Two of a quadcopter's four rotors turn clockwise, seen from above, and this is their propeller. It should lift as much as it can at 30,000 rpm. Reckon its strength at 15 N of thrust.

It sits on a flat 12 mm face and is centred by a 4.98 mm shaft that stands 12.5 mm above that face. The shaft's top 8 mm is threaded M5, and the 4.5 mm below that is plain. An M5 flanged nut, 5.5 mm high, must find full thread above the hub. The motor's top slopes away below the face, and nothing may rub on it.

The next rotor's axis is 135 mm away and carries a propeller of equal size. Pilots hit branches, so blades should bend before they shatter. Propellers are changed at the field with one spanner. 600 a year go on new craft, and spares come on top.

Two equal discs 135 mm apart limit the diameter. At 129 mm the tips pass with 6 mm between them and run at 203 m/s, well below the speed of sound.

Polycarbonate bends a long way before it breaks, and moulding gives the twisted blades in one shot. The tool parts along the blades' edges. The hub's outside has 1 degree of draft each way, but the 5 mm bore has none, so it centres on the shaft's plain 4.5 mm.

The hub is 12 mm across, to match the seat. It is 6.5 mm high, which leaves 0.5 mm of shaft above the nut.

Each of the three blades is an aerofoil with a round nose, widest at 12.6 mm about a third of the way out. Its angle falls from 28 degrees at the root to 13 at the tip, because the tip moves faster. Thickness, measured upright, falls from 2.4 to 1.2 mm; square to the blade, the root has 2.1 mm. A thinner tip would lift better but would be hard to fill in the mould. Root strength at full speed has to be proved by a spin test. A radius of about 0.6 mm goes round each blade's root, because in a sharp corner there polycarbonate can crack instead of bending. The blade's top leaves the hub only about 0.65 mm below the hub's upper edge, so the radius stops short of a full quarter round: it meets the hub's wall at a blunt angle, about 0.25 mm below that edge. It is drawn as a row of narrow strips.

The model, in FreeCAD:

```python
"""Clockwise propeller."""

import math
import FreeCAD as App
import Part
from FreeCAD import Vector

DRAFT = 1
HUB_D, HUB_H, HUB_BORE, BLADES, BLADE_EDGE = 12, 6.5, 5, 3, 0.6
# The 0.6 radius round each blade's root: distance from the hub's wall, growth of the blade. Its ends, growth and place, are hidden in the hub and the blade
ROOT_COVE = [(-0.05, 0.42), (0.05, 0.235), (0.12, 0.155), (0.2, 0.09), (0.29, 0.035), (0.75, -0.1)]
ROOT_ENDS = [(0.3, 4), (-0.15, 7.5)]
AEROFOIL = [(1, 0), (0.88, 0.7), (0.65, 0.96), (0.3, 1), (0.12, 0.92), (0.03, 0.62)]  # from the nose and thickness, as parts of the chord and of the greatest thickness
BLADE_ROWS = [(4.5, 6.4, 3.4, 3.3, 2.4, 0.1), (12, 10.6, 4.9, 3.3, 2.1, 0.3), (19.5, 12.6, 5.3, 3.3, 1.8, 0.5),
              (27, 12.5, 5, 3.3, 1.65, 0.5), (34.5, 11.4, 4.2, 3.2, 1.5, 0.5), (42, 9.8, 3.4, 3.1, 1.4, 0.4),
              (49.5, 7.9, 2.4, 3, 1.3, 0.3), (57, 5.8, 1.5, 2.9, 1.25, 0.2), (64.5, 3, 0.7, 2.8, 1.2, 0.1)]


def profile(points):
    """A half section (radius, z), to be revolved about z."""
    corners = [Vector(radius, 0, z) for radius, z in points]
    return Part.Face(Part.makePolygon([*corners, corners[0]]))


def blade_point(row, hand, along, above=0):
    """A point of a blade's section: along its chord from the nose (0) to the trailing edge (1), and above its mean line."""
    radius, width, rise, middle, _, camber = row
    s = 1 - 2 * along
    return Vector(radius, hand * s * width / 2, middle + s * rise / 2 + camber * (1 - s * s) + above)


def closed_spline(rim, steps):
    """A spline through the rim's points, closed by a straight trailing edge."""
    curve = Part.BSplineCurve()
    curve.interpolate(Points=rim, Parameters=steps)
    return Part.Wire([curve.toShape(), Part.LineSegment(rim[-1], rim[0]).toShape()])


def blade_section(row, hand):
    """An aerofoil with a round nose and a thin trailing edge."""
    halves = [(along, (part * row[4] + BLADE_EDGE * along * (1 - part)) / 2) for along, part in AEROFOIL]
    stations = [*halves, (0, 0), *[(along, -half) for along, half in reversed(halves)]]
    rim = [blade_point(row, hand, *station) for station in stations]
    steps = [math.copysign(math.sqrt(along), -half) for along, half in stations]
    return closed_spline(rim, steps)


def root_section(hand, grow, x, gap=None):
    """The blade's outline near its root, grown by grow: flat at x or, with gap, wrapped round the hub that far from its wall."""
    stations = [*[(along, part, 1) for along, part in AEROFOIL], (0, 0, 1), *[(along, part, -1) for along, part in reversed(AEROFOIL)]]
    rim = []
    for along, part, side in stations:
        at = x
        for _ in range(12):  # closes in on the point's place
            share = (at - BLADE_ROWS[0][0]) / (BLADE_ROWS[1][0] - BLADE_ROWS[0][0])
            _, width, rise, middle, thick, camber = [a + share * (b - a) for a, b in zip(*BLADE_ROWS[:2])]
            wider = 1 + 2 * grow / width
            half = (part * (thick + 2 * grow) + (BLADE_EDGE + 2 * grow) * along * (1 - part)) / 2
            point = blade_point((at, wider * width, wider * rise, middle, thick, camber), hand, along, side * half)
            if gap is not None:
                wall = HUB_D / 2 - abs(point.z - HUB_H / 2) * math.tan(math.radians(DRAFT))
                at = math.sqrt((wall + gap) ** 2 - point.y ** 2)
        rim.append(point)
    steps = [-side * math.sqrt(along) for along, _, side in stations]
    return closed_spline(rim, steps)


hand = -1

taper = HUB_H / 2 * math.tan(math.radians(DRAFT))
blade = Part.makeLoft([blade_section(row, hand) for row in BLADE_ROWS], True, False, False, 8)
cove = [root_section(hand, grow, HUB_D / 2, gap) for gap, grow in ROOT_COVE]
root = Part.makeLoft([root_section(hand, *ROOT_ENDS[0]), *cove, root_section(hand, *ROOT_ENDS[1])], True, True)
blade = blade.fuse(root).removeSplitter()

hub = profile([(HUB_BORE / 2, 0.3), (HUB_BORE / 2 + 0.3, 0), (HUB_D / 2 - taper, 0), (HUB_D / 2, HUB_H / 2), (HUB_D / 2 - taper, HUB_H), (HUB_BORE / 2, HUB_H)])
hub = hub.revolve(Vector(0, 0, 0), Vector(0, 0, 1), 360)
blades = [blade.rotated(Vector(0, 0, 0), Vector(0, 0, 1), i * 360 / BLADES) for i in range(BLADES)]

result = hub.fuse(blades).removeSplitter()
Part.show(result)
```
